- Drives a robot's turning door from a small gearmotor. The door swings 115 degrees.
- Mating gear: an acetal sector, module 1, 20 degree pressure angle, cut at 300 teeth to the full circle. It is 6 mm thick, and its teeth are thinned by 0.32 mm. Slots in a steel spider hold its radius 134 mm from the door's axis.
- Datum: the sector's lower face, heights upward.
- Centre distance: 165.2 mm.
- Motor shaft: 6 mm, coming from above and ending 1.5 mm up. It has a flat 2.5 mm from its axis, which runs from there to 12.5 mm.
- A fixed plate lies 12.5 mm up. Two 5.7 mm heads of the motor's screws hang 1.65 mm below it, 12 mm from the shaft's axis.
- Torque: 0.28 N m rated and 0.5 N m at the limit, both ways, at 60 rpm.
- The gears must not bind when the plastic grows.
- Dry and ungreased; 2,000 a year.

A centre distance of 165.2 mm with 300 teeth at module 1 leaves room for 30 teeth and 0.2 mm of extra gap. The pinion turns ten times as far as the door, so each of its teeth works at least three times a stroke, against once for the sector's. I make it in steel, turned and then hobbed, and leave the plastic to the sector.

The teeth are 6 mm wide, level with the sector, and thinned by 0.32 mm as well. With the extra gap, the tips clear the roots by 0.45 mm, so warm acetal has room to grow: over 40 K the steel spider grows by 0.06 mm out to its slots, and the 17 mm of acetal beyond them by 0.07 mm. At 0.5 N m each tooth carries 33 N and bends to about 25 MPa.

A 16 mm hub rises above the teeth to 11.5 mm, 1 mm under the plate and just over 1 mm from the screw heads. It is smaller than the root circle, so the hob runs out freely. An M3 set screw at 8.2 mm passes above the teeth and bears on the shaft's flat. The bore is 6 mm H7, and blackening leaves its size nearly unchanged.

The part in build123d (millimetres):

```python
"""Door pinion."""

import math
from build123d import *

def around(radius, *bearings, y=0):
    """Spots round an upright axis; a bearing counts from -y toward +x."""
    return [(radius * math.sin(math.radians(b)), y - radius * math.cos(math.radians(b))) for b in bearings]


MODULE = 1
PINION_TEETH = 30
BACKLASH = 0.32
FACE_W = 6
PINION_HUB = (16, 11.5)
SHAFT_D = 6
SET_SCREW_Z = 8.2
UP = (Align.CENTER, Align.CENTER, Align.MIN)


def gear_outline(teeth, first, count):
    """Involute teeth as a chain of edges; the first tooth points at that bearing."""
    pitch, pressure = MODULE * teeth / 2, math.radians(20)
    base, root, tip = pitch * math.cos(pressure), pitch - 1.25 * MODULE, pitch + MODULE

    def half(radius):
        roll = math.acos(min(base / radius, 1))
        return math.degrees((math.pi * MODULE / 2 - BACKLASH) / (2 * pitch) + math.tan(pressure) - pressure - math.tan(roll) + roll)

    flanks = [Edge.make_three_point_arc(*[around(r, first + k * 360 / teeth + way * half(r))[0] for r in (root, pitch, tip)[::-way]])
              for k in range(count) for way in (-1, 1)]
    return [edge for a, b in zip(flanks, flanks[1:]) for edge in (a, Edge.make_line(a @ 1, b @ 0))] + flanks[-1:]


teeth = gear_outline(PINION_TEETH, 0, PINION_TEETH)
with BuildPart() as pinion:
    with BuildSketch():
        add(Face(Wire([*teeth, Edge.make_line(teeth[-1] @ 1, teeth[0] @ 0)])))
    extrude(amount=FACE_W)
    Cylinder(PINION_HUB[0] / 2, PINION_HUB[1], align=UP)
    with Locations((0, 0, PINION_HUB[1])):
        CounterSinkHole(SHAFT_D / 2, SHAFT_D / 2 + 0.4, PINION_HUB[1], 90)  # H7 on the gearmotor's shaft
    with Locations(Plane((0, 0, SET_SCREW_Z), z_dir=(1, 0, 0))):
        Cylinder(3 / 2, PINION_HUB[0] / 2, align=UP, mode=Mode.SUBTRACT)  # the set screw bears on the shaft's flat

result = pinion.part
```
